This is the last turning part of a welding robot's wrist: tools bolt to its face, and the torch hose runs through it. Datum: the tool face; distances run backwards from it; mm.

- Tools: 56 pilot, eight M4 and one 4 mm pin on a 70 circle.
- Hose: a standing liner, 49 outside, reaches to 5 behind the face.
- Bearing 60 × 76 × 8 at 12 to 20, clamped by a nut M58 × 1 at 20 to 26.5.
- A fixed cap with a seal for a 65 journal ends 6 behind the face.
- Zero mark: a notch in the cap's front, met at the joint's zero by one in the flange, 77.5° anticlockwise from the tool's pin, seen from the front.
- Drive gear: bore 54 at 31 to 41.5, then a hexagonal socket, 54.4 across flats, at 27 to 30.8.
- Rear seal for a 52 journal at 46.5 to 49.5.
- Torque 45 N·m peak, bending 84 N·m peak.
- 1,500 a year.

Bearing, seals, gear and tool must all run true to one axis. So the flange is one piece of C45, with all its journals and the thread turned in one chucking.

The diameters fall from front to back, 78, 65, 60, 58, 54 and 52 mm, so everything slides on from the rear. The bore is 50 mm and leaves the liner at least 0.5 mm all round. The tool disc is 5.5 mm thick and clears the fixed cap by 0.5 mm.

Walls are thin behind the bearing. At the gear's flats 2.15 mm is left, and 45 N·m makes about 5 MPa there.

The gear shrinks on a 54.05 mm sleeve. Warmed by 130 K its bore grows 0.08 mm, so it slips on. Six flats milled on a collar, 54.3 mm across, carry the torque, and no pin holes weaken the sleeve. The journal starts 0.2 mm inside the bearing, so the nut presses on the bearing and not on a shoulder.

The model, in build123d:

```python
"""Tool flange. The tool face is at z = 75 and looks toward +z: what lies d behind the face is at z = 75 - d."""

import math
from collections import namedtuple
from build123d import *

FLANGE_X = 75
X, Y, Z = Vector(1, 0, 0), Vector(0, 1, 0), Vector(0, 0, 1)


def facing(at, way):
    """The plane through a point whose normal is way."""
    way = Vector(way)
    return Plane(at, Y if abs(way.Y) < 1e-6 and abs(way.X) > 1e-6 else X if abs(way.X) < 1e-6 else Z, way)


def station(at, way):
    """The place of a round piece that is drawn along z."""
    return facing(at, way).location


def oblong(u0, u1, v0, v1, radius=0):
    return [(u0, v0, radius), (u1, v0, radius), (u1, v1, radius), (u0, v1, radius)]


def centred(width, height, radius=0, at=(0, 0)):
    return oblong(at[0] - width / 2, at[0] + width / 2, at[1] - height / 2, at[1] + height / 2, radius)


def circle_of(plane, pitch_circle, count, first=0):
    """Points on a pitch circle: count of them evenly spaced, or at a list of angles."""
    angles = [first + 360 * k / count for k in range(count)] if isinstance(count, int) else count
    return [plane.from_local_coords((X * (pitch_circle / 2)).rotate(Axis.Z, a)) for a in angles]


Holes = namedtuple("Holes", "kind at out d depth")
Skim = namedtuple("Skim", "name corners plane height islands fillet", defaults=[(), 0])  # a milled face or pocket: all above the plane goes; fillet: at the foot of its walls
Ring = namedtuple("Ring", "bore d width")
Thread = namedtuple("Thread", "d start end pitch")  # cut on the lathe, from start on
Mark = namedtuple("Mark", "start end out")
PITCH = {3: 0.5, 4: 0.7, 5: 0.8, 6: 1, 8: 1.25, 10: 1.5, 12: 1.75, 14: 2, 16: 2, 20: 2.5}
LEAD_IN = 0.5
TIGHT = 0.01  # the interference of a bearing's ring; the gear's sleeve gets five times as much
NIP = 0.2  # a clamped bearing ring stands this much proud of its seat
MARK_WIDTH, MARK_DEPTH, MARK_LENGTH = 1.5, 1, 8


def zero_mark(centre, out, way, radius):
    """A radial notch that ends at radius. The flange and the fixed cap have one each, and they line up at the joint's zero."""
    return Mark(Vector(centre) + way * (radius - MARK_LENGTH), Vector(centre) + way * radius, out)


def hexagon(across):
    return [(across / math.sqrt(3) * math.cos(k * math.pi / 3), across / math.sqrt(3) * math.sin(k * math.pi / 3), 0) for k in range(6)]


J5_BEARING = Ring(70, 86, 8)
J6_BEARING = Ring(60, 76, 8)
J6_SEAL = Ring(65, 72, 4)
SLEEVE_SEAL = Ring(52, 56, 3)
CROSS_BEARING = Ring(15, 35, 11)
(J5_JOURNAL, J5_SEAT), (J6_JOURNAL, J6_SEAT), (CROSS_JOURNAL, CROSS_SEAT) = ((bearing.bore + TIGHT, bearing.d - TIGHT) for bearing in (J5_BEARING, J6_BEARING, CROSS_BEARING))
CAP = Ring(70, 94, 6)
J6_ROLLER = 55
HEAD_INSIDE = 25.5
PASSAGE, FLANGE_D, FLANGE_PILOT, FLANGE_CIRCLE, MITRE_BORE = 50, 78, 56, 70, 54
MITRE_SLEEVE = MITRE_BORE + 5 * TIGHT
J6_THREAD = Thread(58, 48, J6_ROLLER + NIP - 2, 1)
CAP_MARK, FLANGE_MARK = (zero_mark((0, 0, z), Z, X.rotate(Axis.Z, 100), radius) for z, radius in ((CAP.width, CAP.d / 2), (FLANGE_X, FLANGE_D / 2 + 2)))
FLANGE_TAPS = Holes("tap through", circle_of(Plane.XY.offset(FLANGE_X), FLANGE_CIRCLE, 8), Z, 4, 5.5)
FLANGE_DOWEL = Holes("ream through", circle_of(Plane.XY.offset(FLANGE_X), FLANGE_CIRCLE, [22.5]), Z, 4, 5.5)
MITRE_COLLAR, MITRE_FLATS = Ring(MITRE_BORE, 56.7, 3.5), 54.3
FLANGE_FLATS = Skim("flats", oblong(-55, 55, -55, 55), Plane((0, 0, J6_THREAD.start), X, -Z), MITRE_COLLAR.width, [hexagon(MITRE_FLATS)])
J6_CAP = J6_ROLLER + J6_BEARING.width
FLANGE_SECTION = [(PASSAGE, HEAD_INSIDE), (SLEEVE_SEAL.bore, HEAD_INSIDE), (SLEEVE_SEAL.bore, 31), (MITRE_SLEEVE, 33), (MITRE_SLEEVE, J6_THREAD.start - MITRE_COLLAR.width),
                  (MITRE_COLLAR.d, J6_THREAD.start - MITRE_COLLAR.width), (MITRE_COLLAR.d, J6_THREAD.start),
                  (J6_THREAD.d, J6_THREAD.start), (J6_THREAD.d, J6_ROLLER + NIP), (J6_JOURNAL, J6_ROLLER + NIP),
                  (J6_JOURNAL, J6_CAP), (J6_SEAL.bore, J6_CAP), (J6_SEAL.bore, FLANGE_X - FLANGE_TAPS.depth), (FLANGE_D, FLANGE_X - FLANGE_TAPS.depth), (FLANGE_D, FLANGE_X),
                  (FLANGE_PILOT, FLANGE_X), (FLANGE_PILOT, FLANGE_X - 4), (PASSAGE, FLANGE_X - 4)]
J6_RELIEF = (Ring(J6_THREAD.d - 1.6, J6_THREAD.d + 1, 2), J6_THREAD.end)


def corner_arcs(corners):
    """Start, middle and end of the arc at each corner (u, v, radius) of a polygon."""
    points, arcs = [Vector(c[0], c[1]) for c in corners], []
    for k, corner in enumerate(corners):
        p, radius = points[k], corner[2] if len(corner) > 2 else 0
        a, b = (points[k - 1] - p).normalized(), (points[(k + 1) % len(points)] - p).normalized()
        half = math.acos(a.dot(b)) / 2
        run = radius / math.tan(half)
        arcs.append((p + a * run, p + (a + b).normalized() * (radius / math.sin(half) - radius), p + b * run) if radius else (p, p, p))
    return arcs


def outline(corners, plane=Plane.XY):
    """A polygon with rounded corners (u, v, radius)."""
    arcs, edges = corner_arcs(corners), []
    for (a, m, b), following in zip(arcs, arcs[1:] + arcs[:1]):
        if (a - b).length > 1e-6:
            edges.append(Edge.make_three_point_arc(a, m, b))
        if (following[0] - b).length > 1e-6:
            edges.append(Edge.make_line(b, following[0]))
    face = Face(Wire(edges))
    return plane * (face if face.normal_at().Z > 0 else -face)


def prism(corners, plane, height):
    return Solid.extrude(outline(corners, plane), plane.z_dir * height)


def half_section(profile, plane=Plane.XY):
    """The half section (diameter, z, radius) of a round body on the plane's normal."""
    return outline([(p[0] / 2, *p[1:]) for p in profile], Plane(plane.origin, plane.x_dir, -plane.y_dir))


def spun(profile, plane=Plane.XY):
    return Solid.revolve(half_section(profile, plane), 360, Axis(plane.origin, plane.z_dir))


def hole_section(holes):
    """Half section of one hole, from its mouth down."""
    kind, _, _, d, depth = holes
    if kind == "sink":
        return [(0, 0), (d, 0), (0, -d / 2)]
    if kind == "dimple":
        return [(0, 0), (d, 0), (d, -depth), (0, -depth - 0.3 * d)]
    if kind == "seat":
        return [(0, 0), (d + 2 * LEAD_IN, 0), (d, -LEAD_IN), (d, -depth), (0, -depth)]
    if kind in ("tap", "ream"):
        core, deep = drilled_first(holes)
        return [(0, 0), (d, 0), (d, -depth), (core, -depth), (core, -deep), (0, -deep - core / 2 * math.tan(math.radians(20)))]
    return [(0, 0), (d, 0), (d, -depth), (0, -depth)]


def drilled_first(holes):
    """Diameter and depth of the drill that goes before a tap or reamer."""
    if holes.kind.startswith("tap"):
        return holes.d - PITCH[holes.d], holes.depth + 2 * PITCH[holes.d]
    return round(holes.d) - 0.25 if holes.d > 13 else holes.d - 0.2, holes.depth + 1


def drill(*tables):
    """Cuts tables of holes into the part that is being built."""
    for holes in tables:
        cutter = spun(hole_section(holes))
        add([station(p, holes.out) * cutter for p in holes.at], mode=Mode.SUBTRACT, clean=False)


def engrave(*marks):
    for start, end, out in marks:
        slot = centred(MARK_LENGTH + MARK_WIDTH, MARK_WIDTH, MARK_WIDTH / 2)
        add(prism(slot, Plane((start + end) / 2, end - start, out), -MARK_DEPTH), mode=Mode.SUBTRACT, clean=False)


def skim_body(cut):
    room = prism(cut.corners, cut.plane, cut.height + 0.5)
    if cut.fillet:
        room = room.fillet(cut.fillet, room.edges().group_by(Axis(cut.plane.origin, cut.plane.z_dir))[0])
    return room.cut(*(prism(island, cut.plane.offset(-1), cut.height + 3) for island in cut.islands)) if cut.islands else room


def skim(*cuts):
    """Mills faces and pockets on the part that is being built."""
    for cut in cuts:
        add(skim_body(cut), mode=Mode.SUBTRACT, clean=False)


def chamfered(profile, size=LEAD_IN):
    """The counter-clockwise half section (diameter, z) with a lead-in at each square outer corner."""
    points, out, ends = [Vector(d / 2, z) for d, z in profile], [], [end(z for _, z in profile) for end in (min, max)]
    for k, p in enumerate(points):
        a, b = p - points[k - 1], points[(k + 1) % len(points)] - p
        c = min(size, 0.3 * a.length, 0.3 * b.length)
        square = a.normalized().cross(b.normalized()).Z > 0.999 and c > 0.1 and p.X > (0 if p.Y in ends else 3.5)
        out += [p - a.normalized() * c, p + b.normalized() * c] if square else [p]
    return [(2 * p.X, p.Y) for p in out]


def turned(profile):
    """Revolves a half section about z."""
    revolve(half_section(chamfered(profile)), Axis.Z)


def ring_section(ring, z=0):
    return [(ring.bore, z), (ring.d, z), (ring.d, z + ring.width), (ring.bore, z + ring.width)]


def groove(ring, z):
    revolve(half_section(ring_section(ring, z)), Axis.Z, mode=Mode.SUBTRACT)


with BuildPart() as flange:
    turned(FLANGE_SECTION)
    groove(*J6_RELIEF)
    skim(FLANGE_FLATS)
    drill(FLANGE_TAPS, FLANGE_DOWEL)
    engrave(FLANGE_MARK)

result = flange.part
```
